This pin carries one end of a pulling cylinder on a robot and sticks out of an iron lug on one side only. Measure from the lug's face.

Inward, the lug is about 100 mm across and has a 49.92 mm bore, 55 mm deep, that ends on a shoulder with a 44 mm hole behind it. An M12 set screw bears on the pin 25 mm inside. Outward comes a stack 54 mm long: a spacer, the 35 mm wide ball of a swivel bearing with a 50 mm bore, and another spacer. A 5 mm cap with one M12 x 35 screw must clamp the stack.

The cylinder pulls across the pin at 27 mm from the face, up to 70 kN in service and 86 kN when its relief opens. The bearing must slide off for service, and the pin must come out if damaged. Water splashes it. Make 1,000 a year.

Bending at the lug's face decides the material. 86 kN x 27 mm is 2.3 kN m; on a solid 50 mm section of 12,250 mm³ that gives 190 MPa, and 154 MPa at 70 kN. 42CrMo4 takes this with room to spare.

I keep one diameter, 49.97 mm, from end to end. It is 0.05 mm over the lug's bore, so it presses in, and 0.03 mm under the ball's, so the bearing slides. With no step there is no shoulder to notch the most stressed place, and the pin is ground in one pass. The edge of the press fit still acts as a notch there, with a factor near 2.5. A pull that varies between nothing and 70 kN swings the stress by 77 MPa each way, which then counts as 193 MPa; 42CrMo4 bears about 400. The journal is induction hardened first, so that the bearing can go on and off without scoring it. Nickel, 0.01 mm thick, keeps rust away. The 49.97 mm is measured over it, so the pin is ground to 49.95 mm.

The length is 55 + 53.5 = 108.5 mm. The outer end stops 0.5 mm short of the stack, so the cap clamps the ball and not the pin. The cap's M12 thread ends 31 mm deep.

That thread alone would be too weak to pull the pin out. The press fit grips with about 67 MPa on 8,500 mm², which holds 68 kN at a friction of 0.12 and 114 kN at 0.2; an M12 screw of class 8.8 bears 49 kN. So the mouth of the hole is drilled 14 mm wide and 20 mm deep, and tapped M16 for 14 mm. An M16 puller screw of class 10.9 bears 130 kN. Past the drill's point the cap's screw still has 8 mm of M12 thread, which in this steel holds the 49 kN that the screw bears.

The model, in build123d:

```python
"""Pivot pin."""

import math
from typing import NamedTuple
from build123d import *

LEAD_IN = 0.5
EASY = 0.03
PITCH = {3: 0.5, 4: 0.7, 5: 0.8, 6: 1, 8: 1.25, 10: 1.5, 12: 1.75, 16: 2, 20: 2.5, 24: 3}
TAP_DRILL = {3: 2.5, 4: 3.3, 5: 4.2, 6: 5, 8: 6.8, 10: 8.5, 12: 10.2, 16: 14, 20: 17.5, 24: 21}
POINT = 0.3  # a 118 degree drill point's height, in diameters
KEY_W = 6
KEY_ROOM = 1.7  # keyway's depth in a hub
SEAL_LEAD = 2, 30  # radial height and angle of a lead-in that a seal passes
LEAD_LONG = SEAL_LEAD[0] / math.tan(math.radians(SEAL_LEAD[1]))
WAYS = {"+X": (1, 0, 0), "-X": (-1, 0, 0), "+Y": (0, 1, 0), "-Y": (0, -1, 0), "+Z": (0, 0, 1), "-Z": (0, 0, -1)}


def on(way, x=0, y=0, z=0):
    """The work plane through a point that looks that way."""
    return Plane((x, y, z), x_dir=WAYS["+Y" if "X" in way else "+X"], z_dir=WAYS[way])


CENTRE = ((0, 0),)


class Seat(NamedTuple):
    """A round machined face with all above it cleared. core: the cored hole in it; keep: the spigot left standing; seal: an O-ring slides into it."""

    name: str
    at: Plane
    d: float
    rise: float
    core: float = 0
    keep: float = 0
    fit: bool = False
    seal: bool = False


class Groove(NamedTuple):
    """A circlip's groove in a milled bore, up from the plane."""

    name: str
    at: Plane
    d: float
    rise: float


class Flat(NamedTuple):
    """A face milled right across."""

    name: str
    at: Plane
    long: float
    wide: float
    rise: float


class Slot(NamedTuple):
    """A keyseat along the plane's x, with its floor on the plane."""

    name: str
    at: Plane
    long: float
    wide: float
    rise: float


class Holes(NamedTuple):
    """Holes down from a plane. spot: a spot face or counterbore that comes down to the plane from rise above it."""

    name: str
    at: Plane
    spots: tuple
    d: float
    depth: float
    tap: bool = False
    through: bool = False
    ream: bool = False
    spot: float = 0
    rise: float = 0
    fine: float = 0  # a fine thread's pitch

    @property
    def pitch(self):
        return self.fine or PITCH.get(self.d)

    @property
    def tapped(self):
        """A blind thread runs on by the tap's lead."""
        return self.depth + (1.25 * self.pitch if self.tap and not self.through else 0)

    @property
    def drilled(self):
        return self.depth + (0 if self.through else 3 * self.pitch if self.tap else 2 * self.ream)

    @property
    def drill(self):
        if self.tap:
            return self.d - self.fine if self.fine else TAP_DRILL[self.d]
        return round(self.d) - (0.1 if self.d < 13 else 0.5) if self.ream else self.d


PIN_D = 50
PIN_DEEP = 55
EYE_WIDE = 50


def spin(profile, at=Plane.XY, mode=Mode.ADD):
    """Revolves corners (diameter, height), or (diameter, height, radius), about a plane's normal."""
    with BuildSketch(Plane(at.origin, at.x_dir, -at.y_dir)) as half:
        outline([(p[0] / 2, *p[1:]) for p in profile])
    revolve(half.sketch.faces(), Axis(at.origin, at.z_dir), mode=mode)


def outline(points, mode=Mode.ADD):
    """Sketches a polygon; a third number rounds that corner."""
    face = Face(Wire.make_polygon([p[:2] for p in points]))
    for x, y, radius in (p for p in points if len(p) > 2):
        face = face.fillet_2d(radius, [face.vertices().sort_by_distance((x, y, 0))[0]])
    add(face, mode=mode)


def disc(d, z0, z1, at=Plane.XY, mode=Mode.ADD, spots=CENTRE):
    with BuildSketch(at.offset(z0)) as plan:
        with Locations(*spots):
            Circle(d / 2)
    extrude(plan.sketch, z1 - z0, dir=at.z_dir, mode=mode)


def block(long, wide, z0, z1, radius=0, at=Plane.XY, mode=Mode.ADD, spots=CENTRE):
    with BuildSketch(at.offset(z0)) as plan:
        with Locations(*spots):
            RectangleRounded(long, wide, radius) if radius else Rectangle(long, wide)
    extrude(plan.sketch, z1 - z0, dir=at.z_dir, mode=mode)


def machine(cuts):
    """Takes seats, grooves, flats, keyseats and holes out of the piece being built."""
    for cut in cuts:
        if isinstance(cut, Seat):
            wide, deep = (SEAL_LEAD[0], LEAD_LONG) if cut.seal else (LEAD_IN, LEAD_IN)
            wall = [(cut.d, cut.rise - deep), (cut.d + 2 * wide, cut.rise)] if cut.fit and not cut.keep else [(cut.d, cut.rise)]
            inside = [(cut.keep - 2 * LEAD_IN, cut.rise), (cut.keep, cut.rise - LEAD_IN)] if cut.fit and cut.keep else [(cut.keep, cut.rise)]
            spin([(cut.keep, 0), (cut.d, 0), *wall, *inside], cut.at, Mode.SUBTRACT)
        elif isinstance(cut, Groove):
            disc(cut.d, 0, cut.rise, cut.at, Mode.SUBTRACT)
        elif isinstance(cut, Flat):
            block(cut.long, cut.wide, 0, cut.rise, at=cut.at, mode=Mode.SUBTRACT)
        elif isinstance(cut, Slot):
            with BuildSketch(cut.at) as plan:
                SlotOverall(cut.long, cut.wide)
            extrude(plan.sketch, cut.rise, dir=cut.at.z_dir, mode=Mode.SUBTRACT)
        else:
            with BuildPart(mode=Mode.PRIVATE) as hole:
                mouth = [(0, cut.rise), (cut.spot, cut.rise), (cut.spot, 0), (cut.d, 0)] if cut.spot else [(0, cut.rise), (cut.d, cut.rise)]
                run_on = [(cut.drill, -cut.tapped), (cut.drill, -cut.drilled)] if cut.drilled > cut.depth else []
                spin([*mouth, (cut.d, -cut.tapped), *run_on, (0, -cut.drilled - (0 if cut.through else POINT * cut.drill))])
            add([cut.at.location * Pos(spot) * hole.part for spot in cut.spots], mode=Mode.SUBTRACT)


class Turned(NamedTuple):
    """A turned piece: its outside and its bore as (diameter, z), both from the low end, and what is cut afterwards."""

    outside: list
    bore: list = []
    cuts: tuple = ()
    keyway: tuple = ()  # bore diameter, from, to
    grooves: tuple = ()  # for seals, each (root diameter, from, to)
    recess: tuple = ()  # for a circlip in the bore: diameter, from, to


def shaft(start, *steps, side=-1):
    """Diameters (d, up to z) from start on, with a lead-in at each edge."""
    points, sizes = [], [None, *(d for d, _ in steps), None]
    for (d, end), before, after in zip(steps, sizes, sizes[2:]):
        edge = [other is None or side * (other - d) > 3 * LEAD_IN for other in (before, after)]
        points += [(d + 2 * side * LEAD_IN, start), (d, start + LEAD_IN)] if edge[0] else [(d, start)]
        points += [(d, end - LEAD_IN), (d + 2 * side * LEAD_IN, end)] if edge[1] else [(d, end)]
        start = end
    return points


def turn(piece):
    (_, low), (_, high) = piece.outside[0], piece.outside[-1]
    inside = piece.bore if piece.bore and piece.bore[0][0] else [(0, low), *(piece.bore or [(0, high)])]
    spin([*piece.outside, *inside[::-1]])
    machine(piece.cuts)
    for d, start, end in piece.grooves:
        spin([(d, start), (d + 20, start), (d + 20, end), (d, end)], mode=Mode.SUBTRACT)
    if piece.recess:
        disc(*piece.recess, mode=Mode.SUBTRACT)
    if piece.keyway:
        d, start, end = piece.keyway
        block(d / 2, KEY_W, start, end, mode=Mode.SUBTRACT, spots=((d / 4 + KEY_ROOM, 0),))


EYE_GAP = 2
PIN_STACK = EYE_WIDE + 2 * EYE_GAP
PIN_END = PIN_STACK - 0.5
PIVOT_PIN = Turned(shaft(-PIN_DEEP, (PIN_D - EASY, PIN_END)), cuts=(
    Holes("cap screw", on("+Z", z=PIN_END), CENTRE, 12, 31, tap=True),
    Holes("puller", on("+Z", z=PIN_END), CENTRE, 16, 14, tap=True)))  # the press fit holds more than an M12 screw can draw
piece = PIVOT_PIN

with BuildPart() as part:
    turn(piece)

result = part.part
```
